Bare terminals of a 100 Ah battery pack need covering, so that a dropped spanner can't short them. The pack is wired before the cover goes on. Datum: the middle of the pack, on top of the flat plastic strap that this part stands on, x along the pack, z up.

- Terminals at x -113, -29, 29 and 113 stand 3 above the strap, with links and screws up to z 14.
- A fuse on the first terminal is 20 wide and reaches x -143 and z 23.
- Leads up to 6 thick leave past the end at x -146 in three lanes, y -14, 0 and 14, no higher than z 22.
- Four 4.2 mm tapping screws at x ±154, y ±24 also hold the strap.
- A bulkhead's post stands at y 40 to one side; cables cross above from z 43.
- Damp, up to 50 °C.
- 200 a year.

The leads are already in place, so a closed hole for them won't do. I cut a notch in the front wall that is open to the bottom and runs out through the lug in front of it. The cover then drops straight over a wired pack. The notch is 37 mm wide and 24 mm high, enough for all three lanes.

The box is 292 mm long, 67 mm wide and 32 mm high with 2 mm walls. Inside it clears the fuse by 1 mm at the end and 7 mm above. Outside it stays 6.5 mm from the post and 11 mm below the crossing cables.

A base 3 mm thick extends to x ±164 and takes the pack's own four screws in 4.5 mm holes, so no others are needed. The notch stops short of the two front screws.

PA12 insulates and stands the heat, and printing suits a thin box at 200 a year.

The model, in FreeCAD:

```python
"""Pack cover. Over poles, link and fuses; the notch in its front is open to the bottom, so it drops over the leads of a wired pack."""

import FreeCAD as App
import Part
from FreeCAD import Vector

M4_FREE = 4.5
CELL_W = 67
PACK_SCREW_X = 154
PACK_SCREW_Y = 24
COVER_L = 292
COVER_H = 32
COVER_WALL = 2
COVER_EAR_T = 3
NOTCH_W = 37
NOTCH_H = 24
SIDES = (-1, 1)  # toward -y, toward +y
PACK_SCREWS = [(end * PACK_SCREW_X, s * PACK_SCREW_Y) for end in (-1, 1) for s in SIDES]


def centred_box(length, width, height):
    """Box centred on the z axis, standing on z = 0."""
    return Part.makeBox(length, width, height, Vector(-length / 2, -width / 2, 0))


ears = centred_box(2 * PACK_SCREW_X + 20, CELL_W, COVER_EAR_T)
ears = ears.makeFillet(6, [e for e in ears.Edges if abs(e.CenterOfMass.z - COVER_EAR_T / 2) < 1e-6])
holes = [Part.makeCylinder(M4_FREE / 2, COVER_EAR_T, Vector(x, y, 0)) for x, y in PACK_SCREWS]
ears = ears.cut(holes)

hood = centred_box(COVER_L, CELL_W, COVER_H)
hood = hood.makeFillet(3, [e for e in hood.Edges if abs(e.CenterOfMass.z - COVER_H) < 1e-6])

cover = ears.fuse(hood).removeSplitter()
cover = cover.cut(centred_box(COVER_L - 2 * COVER_WALL, CELL_W - 2 * COVER_WALL, COVER_H - COVER_WALL))
notch = Part.makeBox(
    NOTCH_W, NOTCH_W, NOTCH_H, Vector(COVER_WALL - COVER_L / 2 - NOTCH_W, -NOTCH_W / 2, 0)
)
cover = cover.cut(notch).removeSplitter()

result = cover
Part.show(result)
```
